An installer laces eight wires, 0.8 to 1.2 mm thick, from a cable of up to 6.0 mm into this cap, cuts them flush, and two levers then drive it forward onto eight forks with up to 370 N in all. Taking the terminal block's rear face, where the cap seats, as y 0, the forks stand at x ±1.6 and ±4.8, z ±6.5 mm, are 2.4 mm wide and 0.4 mm thick there, reach y 3.5 mm and grip copper below y 2.4 mm; guide posts at x ±6.1 to ±7.3 mm, 9.2 mm high on the right and 8.2 mm on the left, reach y 5.6 mm. The levers press at y 3.0 mm wherever z exceeds ±8.6 mm and may leave the cap 0.6 mm short, the room is 14.8 × 20.8 × 5.9 mm, and 1,000,000 a year are wanted in flame class V-0.

I mould the cap in polycarbonate V-0, with every notch and pocket along the pull so that the tool needs no slides.

The wire must reach the grip even if the cap stops 0.6 mm short. Notches 1.5 mm deep put the centre of a 1.0 mm wire at 1.0 + 0.6 = 1.6 mm, still 0.8 mm inside the forks' throat. They are 1.3 mm wide for the thickest insulation. Two ribs in each close in a V to 0.75 mm, so that the 0.8 mm wires wedge too.

Pockets of 2.7 × 1.0 mm, 3.7 mm deep, clear the fork tips by 0.2 mm. The cable hole is 8.0 mm, and between the two rows of notches a room of 9.6 × 10.0 mm lets the pairs fan out. Shoulders at y 3.0 mm take the levers; the boss between them is 16.4 mm high. Unequal side openings with 0.15 mm of play fit the posts one way only.

CAD program (FreeCAD, mm):

```python
"""Wire cap. Its front face, at y 0 in the brief, lies at y 20.6 here; x and z are as in the brief."""

from math import cos, radians, sin, tan

import FreeCAD as App
import Part
from FreeCAD import Vector

DRAFT, WALL, PLAY = 0.5, 1.2, 0.2
EDGE_R = 0.4
RIM = 1.1
BODY_W = 17.2
SIDE_X = BODY_W / 2
BOARD_T = 1.6
BOARD_Y = 16.7
BOARD_BACK = BOARD_Y + BOARD_T
BLOCK_BACK = 20.6
IDC_ROW = 6.5
IDC_PITCH = 3.2
IDC_L = 5.8
ARM_H = {1: 4.6, -1: 3.6}  # the terminal block's sides differ, so that the cap fits it one way only
POST_X = 7.3
POST_T = 1.2
POST_LEG = 1.05
ARM_SLIT = 1.25
POST_H = {s: height + 2 * (ARM_SLIT + POST_LEG) for s, height in ARM_H.items()}
CAP_W, CAP_H, CAP_SHOULDER, CAP_BACK, CAP_CORNER = 14.2, 20.2, 23.6, 25.6, 2.0
CAP_BOSS_H, CAP_ROOM, CAP_PLAY = 16.4, (9.6, 10.0), 0.15
CABLE_HOLE = 8.0  # 2.0 wider than the thickest cable
WIRE_W = 1.3
WIRE_DEPTH = 1.5
POCKET = (2.7, 1.0)
NIP_W, NIP_L, NIP_Z = 0.75, 0.9, (7.6, 8.2)  # two ribs in each notch close in a V, where any of the wires wedges


def lean(length):
    """What the draft takes from a face over this length."""
    return length * tan(radians(DRAFT))


def drafted_block(x, z, width, height, start, end):
    """Block centred on x and z, full size at y start and narrowed by the draft at y end."""
    (y1, t1), (y2, t2) = sorted([(start, 0), (end, lean(abs(end - start)))])
    left, right = x - width / 2, x + width / 2
    low, high = z - height / 2, z + height / 2
    return Part.makeWedge(
        left + t1, y1, low + t1, low + t2, left + t2,
        right - t1, y2, high - t1, high - t2, right - t2,
    )


def room_outline(y, inset):
    """Rounded outline of the room at this y, drawn in by inset."""
    x, z, r = CAP_ROOM[0] / 2 - EDGE_R, CAP_ROOM[1] / 2 - EDGE_R, EDGE_R - inset
    arcs = []
    for i, (sx, sz) in enumerate([(1, 1), (-1, 1), (-1, -1), (1, -1)]):
        angles = [radians(90 * i + a) for a in (0, 45, 90)]
        arcs.append([Vector(sx * x + r * cos(a), y, sz * z + r * sin(a)) for a in angles])
    edges = []
    for i, arc in enumerate(arcs):
        edges.append(Part.LineSegment(arcs[i - 1][2], arc[0]).toShape())
        edges.append(Part.Arc(*arc).toShape())
    return Part.Wire(edges)


depth = CAP_BACK - BLOCK_BACK

# plate whose shoulders the levers press, and boss with the cable's hole
cap = Part.makeBox(CAP_W, CAP_SHOULDER - BLOCK_BACK, CAP_H, Vector(-CAP_W / 2, BLOCK_BACK, -CAP_H / 2))
corners = [
    e for e in cap.Edges
    if all(abs(v.Y - CAP_SHOULDER) < 1e-6 for v in e.Vertexes)
    and abs(e.Vertexes[0].X - e.Vertexes[1].X) < 1e-6
]
cap = cap.makeFillet(CAP_CORNER, corners)
cap = cap.fuse(drafted_block(0, 0, CAP_W, CAP_BOSS_H, BLOCK_BACK, CAP_BACK))
cap = cap.cut(
    Part.makeCone(
        CABLE_HOLE / 2 - lean(depth), CABLE_HOLE / 2, depth, Vector(0, BLOCK_BACK, 0), Vector(0, 1, 0)
    )
).removeSplitter()
hole_edges = [e for e in cap.Edges if isinstance(e.Curve, Part.Circle) and e.Curve.Center.y > CAP_SHOULDER]
cap = cap.makeFillet(EDGE_R, hole_edges)

# room where the pairs fan out, and ways for the posts
room_depth = depth - WALL
room = Part.makeLoft(
    [room_outline(BLOCK_BACK, 0), room_outline(BLOCK_BACK + room_depth, lean(room_depth))], True, True
)
cap = cap.cut(room)
post_in = POST_X - POST_T - CAP_PLAY - lean(depth)
for s in (1, -1):
    way = drafted_block(
        s * (post_in + SIDE_X) / 2, 0, SIDE_X - post_in, POST_H[s] + 2 * CAP_PLAY, CAP_BACK, BLOCK_BACK
    )
    cap = cap.cut(way)

# wire notches with their ribs, crossed by pockets for the forks
notch_in = CAP_ROOM[1] - 2 * RIM
notch_l = (CAP_H - notch_in) / 2
columns = [(k - 1.5) * IDC_PITCH for k in range(4)]
notches = [
    Part.makeBox(WIRE_W, WIRE_DEPTH, notch_l, Vector(x - WIRE_W / 2, BLOCK_BACK, z))
    for x in columns
    for z in (notch_in / 2, -CAP_H / 2)
]
cap = cap.cut(notches)

rib = [(WIRE_W / 2, 0), (WIRE_W / 2, WIRE_DEPTH), (NIP_W / 2, WIRE_DEPTH), (NIP_W / 2, NIP_L)]
ribs = []
for column in columns:
    for s in (1, -1):
        points = [Vector(column + s * x, BLOCK_BACK + y, NIP_Z[0]) for x, y in rib]
        face = Part.Face(Part.makePolygon(points + points[:1]))
        ribs.append(face.extrude(Vector(0, 0, NIP_Z[1] - NIP_Z[0])))
ribs += [r.mirror(Vector(0, 0, 0), Vector(0, 0, 1)) for r in ribs]
cap = cap.fuse(ribs)

pockets = [
    drafted_block(x, z, POCKET[0], POCKET[1], BLOCK_BACK, BOARD_BACK + IDC_L + PLAY)
    for x in columns
    for z in (IDC_ROW, -IDC_ROW)
]
cap = cap.cut(pockets)

result = cap.removeSplitter()
Part.show(result)
```
